Seven strips of wood form the curled front of a toboggan. Halfway up the bend they need tying together from inside, so that a knock on one is shared with its neighbours and the front stays smooth.

- Inside radius of the curl: 83.65 mm.
- The strips are 50.8 mm wide at 52 mm pitch, with the middle one at x = 0. Together they span 362.8 mm, which the part should not exceed.
- One 4.2 mm screw comes through the middle of each strip, square to the curl, and reaches 12.85 mm past its inner face. No tip may show.
- Load: 300 N on one strip.
- Riders' feet come near the exposed side.
- Snow, meltwater and frost.

We need 3,000 a year.

The screws decide the depth. They reach 12.85 mm in, so the bar is 16 mm thick at its crown, with pilots 3 mm wide and 13.5 mm deep that leave 2.5 mm of wood. Strength follows easily: 300 N on one strip, carried by its neighbours 104 mm apart, gives less than 10 MPa in a bar 28.5 mm wide. An edge strip has a neighbour on one side only, so there the bar's end is a lever of 52 mm: 15,600 Nmm, or about 16 MPa across the next pilot. Hard maple breaks at about 65 MPa even when soaked.

The back is crowned to the curl's 83.65 mm radius. A flat back would touch only along its two edges and stand 1.2 mm clear at the screws, which would then pull the strips out of their curve.

Hard maple suits the screws and the wet once varnished. The bar is sawn to 358 mm from planed strip, 2.4 mm short of the deck at each end. The router then crowns and drills the back, and eases the two edges toward the feet to 3 mm.

The part in FreeCAD (millimetres):

```python
"""Nose bar. The crown of its back is at z = 0."""

import math

import FreeCAD as App
import Part
from FreeCAD import Vector

SLAT_W = 50.8
SLAT_T = 6.35
SLAT_GAP = 1.2  # room to swell in the wet
SLAT_X = [i * (SLAT_W + SLAT_GAP) for i in range(-3, 4)]
CURL_R = 90
BAR_L, BAR_W, BAR_H, BAR_EDGE = 358, 28.5, 16, 3
NOSE_R = CURL_R - SLAT_T  # the nose bar's back fits the curl
PILOT_D, PILOT_DEPTH = 3, 13.5  # wider than the thread's root, so that no screw wedges a bar's end

shoulder_z = math.sqrt(NOSE_R**2 - (BAR_W / 2) ** 2) - NOSE_R

x0 = -BAR_L / 2
shoulder_a = Vector(x0, -BAR_W / 2, shoulder_z)
shoulder_b = Vector(x0, BAR_W / 2, shoulder_z)
sides = Part.makePolygon(
    [
        shoulder_a,
        Vector(x0, -BAR_W / 2, -BAR_H),
        Vector(x0, BAR_W / 2, -BAR_H),
        shoulder_b,
    ]
)
back = Part.Arc(shoulder_b, Vector(x0, 0, 0), shoulder_a).toShape()
profile = Part.Face(Part.Wire(sides.Edges + [back]))
bar = profile.extrude(Vector(BAR_L, 0, 0))

bottom_edges = [
    e
    for e in bar.Edges
    if e.BoundBox.ZMax < -BAR_H + 0.01 and e.BoundBox.XLength > BAR_L / 2
]
bar = bar.makeFillet(BAR_EDGE, bottom_edges)

# the pilots start 1 mm above the crown for a clean cut
pilots = [
    Part.makeCylinder(PILOT_D / 2, PILOT_DEPTH + 1, Vector(x, 0, -PILOT_DEPTH))
    for x in SLAT_X
]
bar = bar.cut(pilots)

result = bar
Part.show(result)
```
